Between a robot's shoulder servo and its upper arm sits a bracket that turns with the first axis and carries the second. Both arms use the same one, 12 a year.

Datum: pitch horn's face z = 0, pitch axis = z.
- Pitch horn: 22 mm across, eight M2 threads on a 16 mm circle, first at 22.5°.
- Roll axis: along x at z = 24. At x = 20.5 it has the same horn face. At x = −20.5 is a bearing hub with four M2 threads on a 16 mm circle, first at 45°; a 7.3 mm pin head must pass.
- The upper arm, 36 mm wide, hangs between these faces. It swings from 10° toward the pitch horn to 110° away.
- Torque: 2.8 N m about either axis.

Three flat faces, the outer two parallel and 41 mm apart, make a plain U. It is laser cut and folded from 2 mm 5052-H32 with a 2 mm inside radius.

The strip is 23 mm wide, just beyond the 22 mm horns. Keeping it narrow also helps the arm's swing: at 10° inward, the arm's flank comes within 20.3 mm of the roll axis at the base's lower edge, and the base's face is 22 mm away.

The base and one wall have eight holes and an 8.6 mm centre hole. The other wall has four, and its centre hole passes the pin. The walls' ends have their corners cut off.

Only the horn's wall takes the roll torque. If the base strip bore all of it in twist, it would see 3 × 2,800 / (23 × 2²) = 91 MPa in shear, against a limit of about 110. That is close, so this gets a proof test.

The model, in build123d:

```python
"""Shoulder fork."""

import math
from types import SimpleNamespace
from build123d import *

SHEET, THIN, FOREARM_T, HIP_PLATE_T = 2, 1.5, 3, 4
BEND_R = {SHEET: SHEET, THIN: THIN, FOREARM_T: 4, HIP_PLATE_T: 5}  # inside radius by thickness: thick 5052-H32 takes a wider bend
CLEAR = {2: 2.2, 2.5: 2.7, 3: 3.2}
SMALL = SimpleNamespace(
    name="Small", half=17.8, head=11.8, tail=38.8, cover=12, cover_end=33, core=12, neck=12, core_end=32,
    flange=14.8, lip=2.8, case=17.75, seat=16.5, fork=20.5, row=15, rows=(4, -13, -30), end=(8.5, -36),
    horn=22, circle=16, screw=2, boss=8.4, boss_h=0, socket=-21.5, socket_z=0, label=(14, 6, -24),
    bearing=(6, 10, 3), rings=(7.3, 8.7), ring_z=1.5, idler_phase=45, idler_hole=8.6, idler_screw=12,
    rated=1.3, peak=2.8, speed=360, amps=(0.7, 1.5))
HORN_PHASE = 22.5
SHOULDER_REACH = 24
SHOULDER_FORK_W = 23


def outline(*corners, mode=Mode.ADD):
    """A sketch face through corners (x, y) or (x, y, radius)."""
    face = Face(Wire.make_polygon([c[:2] for c in corners]))
    for x, y, r in (c for c in corners if len(c) == 3):
        face = face.fillet_2d(r, [face.vertices().sort_by_distance((x, y, 0))[0]])
    add(face, mode=mode)


def both(*corners):
    """The corners of a right half, then those of its mirror image."""
    return [*corners, *[(-c[0], *c[1:]) for c in reversed(corners)]]


def holes(points, d):
    with Locations(*points):
        Circle(d / 2, mode=Mode.SUBTRACT)


def fold(wall, at, way, length, angle, t, y0=0):
    """Bends a wall along an edge, toward the wall's +z if the angle is positive.
    at: the edge's middle; way: the direction in which the sheet leaves. Gives the plane of the next wall, on which the bend ends at y = y0."""
    out = wall.x_dir * way[0] + wall.y_dir * way[1]
    along, foot = out.cross(wall.z_dir), wall.from_local_coords((*at, 0))
    axis = Axis(foot + wall.z_dir * (BEND_R[t] + t if angle > 0 else -BEND_R[t]), along * math.copysign(1, angle))
    add(Solid.revolve(Face.make_rect(length, t, Plane(foot + wall.z_dir * t / 2, along, out)), abs(angle), axis))
    origin, normal = Vector(Vertex(foot - out * y0).rotate(axis, abs(angle))), wall.z_dir.rotate(Axis((0, 0, 0), axis.direction), abs(angle))
    return Plane(origin, along, normal)


def round_about(d, count, phase=0, at=(0, 0)):
    turns = [math.radians(phase + 360 * k / count) for k in range(count)]
    return [(at[0] + d / 2 * math.cos(a), at[1] + d / 2 * math.sin(a)) for a in turns]


def bolt_circle(servo, at=(0, 0)):
    return round_about(servo.circle, 8, HORN_PHASE, at)


def idler_circle(servo, at=(0, 0)):
    return round_about(servo.circle, 4, servo.idler_phase, at)


def horn_holes(servo, at=(0, 0)):
    """Mates with the servo's flat horn: eight screws, which also locate it, and an open hole over its middle."""
    holes(bolt_circle(servo, at=at), CLEAR[servo.screw])
    holes([at], servo.boss + 0.2)


def idler_holes(servo, at=(0, 0)):
    holes(idler_circle(servo, at), CLEAR[servo.screw])
    holes([at], servo.idler_hole)


t, half = SHEET, SHOULDER_FORK_W / 2
with BuildPart() as fork:
    with BuildSketch():
        Rectangle(2 * (SMALL.fork - t), SHOULDER_FORK_W)
        horn_holes(SMALL)
    extrude(amount=t)
    for k, pattern in ((1, horn_holes), (-1, idler_holes)):
        with BuildSketch(fold(Plane.XY, (k * (SMALL.fork - t), 0), (k, 0), SHOULDER_FORK_W, 90, t, 2 * t - SHOULDER_REACH)):
            outline(*both((half, 2 * t - SHOULDER_REACH), (half, 6.5, 2), (half - 6, 12.5, 2)))
            pattern(SMALL)
        extrude(amount=t)

result = fork.part
```
